Cameras and rope releases of up to 1 kg hang under a drone, and this part gives them a flat face with four M3 threads on a 60 mm square, from which nothing may stand out. Above it is the drone's floor plate, with a 72 mm window in its middle that the part should cover, and four posts, 6 mm across and 40 mm long, on a circle of 44 mm radius, each taking an M3 stud; a connector's axis is 82 mm from the centre, so stay within 65 mm. Hard landings treble the load to 30 N, rain and condensation must not collect, and 150 are needed a year.

A shallow drum gives the face and covers the window in one piece. I spin it from a 1.5 mm disc of 5052-H32, which forms well cold and needs only one former. It is 105 mm across. The outer edge has a 4.5 mm radius, so the face is flat out to 48 mm, just beyond the posts' edge at 47 mm.

Load goes through the posts, 7.5 N each in a hard landing. The drum is 41 mm deep, so its wall ends 0.5 mm below the floor plate and can't hold the face off the posts.

Holes of 3 mm take flush studs into the posts. Holes of 4.2 mm at ±30 mm take clinch nuts pressed in from inside, which leaves the face smooth. An 8 mm hole in the middle drains it while no payload is on, and twelve of 2 mm round the wall let it breathe. All are drilled in a jig after spinning.

Once a payload is on, its plate across the 60 mm square covers the middle hole, and with that drain alone water could stand 5.5 mm deep, about 44 ml, before it reached the vents. So I add four holes of 4 mm, drilled at 45 degrees through the middle of the rounded edge, each 30 degrees round from a post. They start level with the floor inside and come out beyond the flat face, where no plate closes them.

The model, in FreeCAD:

```python
"""Belly mount."""

import math
import FreeCAD as App
import Part
from FreeCAD import Vector

DRUM_D, DRUM_T, DRUM_R, DRUM_POST, DRUM_POST_R, DRUM_GAP = 105, 1.5, 3, 40, 44, 0.5
DRUM_VENTS, DRUM_VENT_D, DRUM_VENT_Z = 12, 2, 8
PAYLOAD_SQUARE = 60
CLINCH_HOLE = 4.2
DRUM_DRAIN_D = 8
DRUM_EDGE_DRAINS, DRUM_EDGE_DRAIN_D, DRUM_EDGE_DRAIN_ANGLE = 4, 4, 30  # these stay open when a payload covers the middle one
STUD_D = 3


def turned_by(point, angle):
    c, s = math.cos(math.radians(angle)), math.sin(math.radians(angle))
    return (point[0] * c - point[1] * s, point[0] * s + point[1] * c)


def four(x, y, about=(0, 0)):
    return [(about[0] + i * x, about[1] + j * y) for j in (-1, 1) for i in (-1, 1)]


def on_circle(radius, count, start=0):
    return [turned_by((radius, 0), start + k * 360 / count) for k in range(count)]


def rounded_cylinder(radius, height, z, rounding):
    """A cylinder standing at height z, with its bottom edge rounded."""
    body = Part.makeCylinder(radius, height, Vector(0, 0, z))
    bottom = [e for e in body.Edges if abs(e.CenterOfMass.z - z) < 1e-3]
    return body.makeFillet(rounding, bottom)


def floor_hole(d, x, y):
    return Part.makeCylinder(d / 2, DRUM_T + 2, Vector(x, y, -1))


def drilled(d, depth, point, outward):
    return Part.makeCylinder(d / 2, depth, point, -outward)


DRUM_POSTS = on_circle(DRUM_POST_R, 4)
DRUM_VENT_WAYS = on_circle(1, DRUM_VENTS, 180 / DRUM_VENTS)
DRUM_EDGE_DRAIN_WAYS = on_circle(1, DRUM_EDGE_DRAINS, DRUM_EDGE_DRAIN_ANGLE)

height = DRUM_T + DRUM_POST - DRUM_GAP
drum = rounded_cylinder(DRUM_D / 2, height, 0, DRUM_R + DRUM_T)
drum = drum.cut(rounded_cylinder(DRUM_D / 2 - DRUM_T, height, DRUM_T, DRUM_R))

holes = [floor_hole(DRUM_DRAIN_D, 0, 0)]
holes += [floor_hole(STUD_D, x, y) for x, y in DRUM_POSTS]
holes += [floor_hole(CLINCH_HOLE, x, y) for x, y in four(PAYLOAD_SQUARE / 2, PAYLOAD_SQUARE / 2)]
for x, y in DRUM_VENT_WAYS:
    holes.append(drilled(DRUM_VENT_D, 2 * DRUM_T, Vector(x * DRUM_D / 2, y * DRUM_D / 2, DRUM_VENT_Z), Vector(x, y, 0)))
for x, y in DRUM_EDGE_DRAIN_WAYS:  # at 45 degrees through the rounded edge
    holes.append(drilled(DRUM_EDGE_DRAIN_D, 2 * DRUM_R, Vector(x * DRUM_D / 2, y * DRUM_D / 2, 0), Vector(x, y, -1)))

result = drum.cut(holes)
Part.show(result)
```
